- Job: hold a glass disc, which carries a silicon pressure die, inside a stainless steel body. Air at the die's front must not leak to the rear.
- Datum: the shell's rear face, flush with the steel. Forward is positive.
- Steel seat: 12 mm across to +0.8, then an 11.2 mm bore to +9. There a shoulder narrows to 10 mm, with a 9.8 mm filter mesh just inside it.
- Glass: 7.35 mm across, from +3.5 to +6.5, expanding 3.3 ppm/K. The die on its front is 4 x 5 x 1.4 mm.
- Four 0.5 mm live pins on a 2.4 x 3.6 mm rectangle leave to the rear and need 0.4 mm of clearance.
- The steel strains when the shell is joined to it and when a hose is tightened. The glass must not feel it.
- 68 kPa either way, -40 to +70 °C; 1,000 a year.

Glass cracks if its holder shrinks very differently, so the shell is Kovar, turned from bar. It shrinks a little more than the glass, and its 1.8 mm wall keeps the disc squeezed.

Only the flange, 11.95 x 0.8 mm, touches the steel, and it is laser welded at its flush rim. Between flange and glass the shell narrows to a neck, 7.8 mm outside with a 0.8 mm wall and 2 mm long. The neck flexes under strain from the steel and spares the thick part. The 11 mm body has 0.1 mm of play all round.

A 6.2 mm opening leaves a ledge that stops the glass, and still clears the pins by 0.69 mm. The front rim stands 1.1 mm beyond the die. Its 0.7 mm chamfer reduces the nose to 9.6 mm, so it clears the 10 mm shoulder and can meet only the mesh.

The shell is gold plated after the glass is fused, with the flange masked for welding.

The part in build123d (millimetres):

```python
"""Header shell."""

from build123d import *

SLIP = 0.05  # play of a spigot in its seat
HEADER_D = 11
HEADER_L = 9
HEADER_FLANGE_D = 12
HEADER_FLANGE_T = 0.8
NECK_D, NECK_L, HEADER_NOSE = 7.8, 2, 0.7  # the neck keeps the strain of weld and spanner from the glass; the nose meets only the mesh
HEADER_BORE = 7.4
HEADER_LIP_D = 6.2
HEADER_LIP_L = 3.5


def land(d, z0, z1, start=0, end=0):
    """A length of one diameter with its two chamfers; in a bore they are negative."""
    corners = [(d - 2 * start, z0), (d, z0 + abs(start)), (d, z1 - abs(end)), (d - 2 * end, z1)]
    return list(dict.fromkeys(corners))


HEADER_OUT = (land(HEADER_FLANGE_D - SLIP, 0, HEADER_FLANGE_T) + land(NECK_D, HEADER_FLANGE_T, HEADER_FLANGE_T + NECK_L)
              + land(HEADER_D, HEADER_FLANGE_T + NECK_L, HEADER_L, 0, HEADER_NOSE))
HEADER_IN = land(HEADER_LIP_D, 0, HEADER_LIP_L) + land(HEADER_BORE, HEADER_LIP_L, HEADER_L)


def half_section(outside, inside=None):
    """The sketch between two profiles, or between one and the axis."""
    corners = outside + (inside or land(0, outside[0][1], outside[-1][1]))[::-1]
    with BuildSketch(Plane.XZ) as sketch:
        Polygon(*[(d / 2, z) for d, z in corners], align=None)
    return sketch.sketch


outside = HEADER_OUT
inside = HEADER_IN
arc = 360

with BuildPart() as piece:
    revolve(half_section(outside, inside), revolution_arc=arc)

result = piece.part
```
